Hold a quadcopter's video antenna at the tail, clear of the carbon and able to survive a tumble. The antenna weighs 3 g and is 61.5 mm long. Its 3.5 mm mast is gripped by a silicone tube 13 mm long, 5.3 mm outside once the mast is in.

Datum: midway between two 5 mm posts, 19 mm apart, at the underside of the top plate; y rearward, z up. The mast's foot is at y 3.5, z -4.2, and it rises rearward at 40 degrees. The plate is 2.5 mm thick, with a notch of 8 mm radius centred at y 7.5. Silicone rings on the posts push your part up against the plate from z -6. A thin coax with a small plug leaves the mast's foot forward and down. 400 a year.

A slanted tube on two upright collars would need a mould with sliding cores. For 400 a year I print it in PA12 powder, which is tough and needs no supports.

The collars are 6 mm long, exactly the room between plate and rings, with 5.3 mm bores that slide on the posts and 1.35 mm walls. The rings take up the play. A solid web joins the collars to the tube and tapers up through the plate's notch with 0.3 mm of clearance. The bores have only 0.15 mm of play a side, so the posts stop the part before the notch does; the plate steadies it by its underside, against which the rings push it.

The tube is 9.5 mm outside and reaches 14 mm from the mast's foot. Nylon itself doesn't grip, so the bore is 5 mm and squeezes the 5.3 mm silicone; in a crash the mast can give or pull out before it snaps. A 3 mm hole carries on below the foot for the coax and its plug. The tube's underside is cut flat at z -7.5, 1.5 mm below the collars' lower face. A cut level with the collars, at z -6, would run 0.1 mm into the mast's bore at the foot, and leave a slit of about 0.2 by 1.7 mm with feather edges. The lower cut puts 1.4 mm of nylon under the bore.

The model, in build123d:

```python
"""Antenna holder. The brief's datum lies at (0, 91, 20.5) here; the axes point the same way."""

from math import cos, radians, sin
from build123d import *

PLATE_T = 2.5
STANDOFF_D, POST_L = 5, 18
TOP_H = PLATE_T + POST_L  # underside of the top plate
WINDOW_R = 1.1


def both(points):
    return [(s * x, *rest) for x, *rest in points for s in (1, -1)]


def whole(half):
    """A symmetric outline from its +x half."""
    return half + [(-x, *rest) for x, *rest in half[::-1] if x]


REAR_POST = (9.5, 91)
TAIL_NOTCH = (0, 98.5, -8)
SLIP = 0.3
MAST_FOOT = (94.5, 16.3)
MAST_ANGLE = 40
COLLAR_OD, COLLAR_L, COLLAR_BORE, MAST_TUBE_D, MAST_TUBE_L = 8, 6, STANDOFF_D + SLIP, 9.5, 14
HOLDER_WEB, HOLDER_FLARE = [(REAR_POST[0], REAR_POST[1] - 1, 0), (REAR_POST[0], REAR_POST[1] + 4, 0), (4.5, 101, 0)], 35
MAST_BORE = 5
TUBE_DROP = 1.5  # the tube reaches below the collars, so that the flat underside clears the mast's bore
UP = (Align.CENTER, Align.CENTER, Align.MIN)
DOWN = (Align.CENTER, Align.CENTER, Align.MAX)


def rounded(corners, radius=WINDOW_R):
    """A polygon with round corners: (x, y), or (x, y, r) where the radius differs."""
    with BuildSketch(mode=Mode.PRIVATE) as sketch:
        points = [Vector(*c[:2]) for c in corners]
        turning = sum(a.cross(b).Z for a, b in zip(points, points[1:] + points[:1]))
        Polygon(*(points if turning > 0 else points[::-1]), align=None)
        for corner, point in zip(corners, points):
            r = corner[2] if len(corner) > 2 else radius
            if r:
                fillet([v for v in sketch.vertices() if (Vector(v) - point).length < 1e-6], r)
    return sketch.sketch


def drill(points, d):
    with Locations(*points):
        Hole(d / 2)


MAST = Plane((0, *MAST_FOOT), x_dir=(1, 0, 0), z_dir=(0, cos(radians(MAST_ANGLE)), sin(radians(MAST_ANGLE))))

floor = TOP_H - COLLAR_L
with BuildPart() as holder:
    with Locations(MAST.offset(-4)):
        Cylinder(MAST_TUBE_D / 2, MAST_TUBE_L + 4, align=UP)
    fillet(holder.faces().sort_by(Axis.Y)[-1].edges(), 1)
    split(bisect_by=Plane.XY.offset(floor - TUBE_DROP))
    with BuildSketch(Plane.XY.offset(floor)):
        with Locations(*both([REAR_POST])):
            Circle(COLLAR_OD / 2)
        add(rounded(whole(HOLDER_WEB)))
    extrude(amount=COLLAR_L)
    with BuildSketch(Plane.XY.offset(TOP_H)):  # the web tapers up to the tube, in the top plate's notch
        with Locations(TAIL_NOTCH[:2]):
            Circle(-TAIL_NOTCH[2] - SLIP)
        add(rounded(whole(HOLDER_WEB)), mode=Mode.INTERSECT)
    extrude(amount=PLATE_T, taper=HOLDER_FLARE)
    drill(both([REAR_POST]), COLLAR_BORE)
    with Locations(MAST):
        Cylinder(MAST_BORE / 2, MAST_TUBE_L, align=UP, mode=Mode.SUBTRACT)
        Cylinder(1.5, MAST_TUBE_L, align=DOWN, mode=Mode.SUBTRACT)  # way for the coax and its plug

result = holder.part
```
